Two of these hold a 120 mm fan against a stack of fins, go on and off by finger, and must each keep pulling with at least 5 N; 400,000 are needed a year. From the fan's axis, with z = 0 at its back face, the fan's side is at x = 60, its front pads end at z = 25.5, and it has 4.4 mm holes at x = 52.5, y = ±52.5, open to the front through 6.5 mm countersinks and 7 mm holes in the pads. In the fins, whose side is also at x = 60, a groove 2.5 mm wide runs parallel to y; its seat for a 1.2 mm round section is centred on x = 57, z = -9.5, it slopes 20° so that a forward pull draws inward, and its lip has a 1.2 mm radius. Hooking on may take 30 N, and the room ends at x = 80.

A single length of spring steel wire can be hook, spring and handle at once. It is 1.2 mm thick, to suit the groove, and bent on a CNC bender with a 2.4 mm centreline radius, so the inside radius is 1.5 wires.

As fitted, both ends are hooks that reach back to z = 20.1 in the fan's front holes. From there the wire runs over the pads, round the fan's side and back to the groove, where two straight runs of about 12 mm between bend corners take the pull. Between them a loop 16 mm wide stands out 15 mm along the groove's slope, enough for a fingertip, and ends at x = 71.7.

The pull has to come from hooks bent further than they sit when fitted: a clip bent to the fitted shape would pull with 0 N instead of 5 N. So the program draws the clip free, with each arm and its hook turned back 25° about the outer end of its run in the groove. Every run keeps its length, and both hooks lie about 17 mm further back and 12 mm further out, so that the clip springs to about the shape above when fitted.

From the wire's bending and twisting, a clip gives about 0.47 N per mm at the hooks. These sit 32 mm outside the ends of the runs, where 25° is worth 14 mm of travel at that rate. Squeezing them in to the fan's holes first takes about 3 N on each. So I estimate 6.5 N holding and, with under 1 mm more travel over the groove's lip, about 7 N to hook on; both are to be tested, as is a loop pulled far outward, which takes more.

The part in FreeCAD (millimetres):

```python
"""Fan clip, drawn free, as it is bent; fitting it brings the hooks forward and in."""

import math

import FreeCAD as App
import Part
from FreeCAD import Vector

BASE_W = 58
FIN_FRONT = -23
FIN_BACK = BASE_W / 2
GROOVE_X = 57
GROOVE_Y = -14
GROOVE_ANGLE = 20
FAN = 120
FAN_T = 25
HOLE_PITCH = 105
HOLE_D = 4.4
PAD_T = 1
PAD_SUNK = 0.5
CLIP_D, CLIP_BEND, CLIP_HOOK, CLIP_REACH, CLIP_SPAN, CLIP_LOOP = 1.2, 2.4, 6, 15, 40, 16
CLIP_SET = 25  # degrees that each arm is bent back past its fitted place, for the pull
FAN_Z = FIN_BACK - FIN_FRONT + PAD_T - PAD_SUNK


def clip_path():
    """From one front hole of the fan back into the fins' groove, out to the finger loop, and on to the other hole."""
    x, y, z = (HOLE_PITCH + HOLE_D - CLIP_D) / 2 - 0.1, HOLE_PITCH / 2 - 0.5, FAN_T + PAD_T - PAD_SUNK + CLIP_D / 2
    angle = math.radians(GROOVE_ANGLE)
    seat = Vector(GROOVE_X, 0, FIN_BACK - GROOVE_Y - FAN_Z)
    out = seat + Vector(math.cos(angle), 0, -math.sin(angle)) * CLIP_REACH
    half = [(x, y, z - CLIP_HOOK), (x, y, z), (FAN / 2 + CLIP_D, y, z), (out.x, CLIP_SPAN / 2, out.z), (seat.x, CLIP_SPAN / 2, seat.z),
            (seat.x, CLIP_LOOP / 2, seat.z), (out.x, CLIP_LOOP / 2, out.z)]
    return half + [(a, -b, c) for a, b, c in reversed(half)]


def free_path():
    """The fitted path with each arm and its hook turned back about the outer end of its run in the groove; every run keeps its length."""
    fitted = clip_path()
    c, s = math.cos(math.radians(CLIP_SET)), math.sin(math.radians(CLIP_SET))
    _, y0, z0 = fitted[4]
    half = [(x, y0 + (y - y0) * c + (z - z0) * s, z0 + (z - z0) * c - (y - y0) * s) for x, y, z in fitted[:4]] + fitted[4:7]
    return half + [(x, -y, z) for x, y, z in reversed(half)]


points = [Vector(*p) for p in free_path()]
bend = CLIP_BEND
d = CLIP_D

# Straight runs joined by an arc at every corner
edges = []
last = points[0]
for before, corner, after in zip(points, points[1:], points[2:]):
    u = (before - corner).normalize()
    v = (after - corner).normalize()
    half_angle = u.getAngle(v) / 2
    trim = bend / math.tan(half_angle)
    arc_start = corner + u * trim
    arc_mid = corner + (u + v).normalize() * (bend / math.sin(half_angle) - bend)
    arc_end = corner + v * trim
    edges.append(Part.LineSegment(last, arc_start).toShape())
    edges.append(Part.Arc(arc_start, arc_mid, arc_end).toShape())
    last = arc_end
edges.append(Part.LineSegment(last, points[-1]).toShape())
path = Part.Wire(edges)

# The hooks lean when free, so the section is drawn square to the wire's end
section = Part.Wire(Part.makeCircle(d / 2, points[0], points[1] - points[0]))

result = path.makePipeShell([section], True, False)
Part.show(result)
```
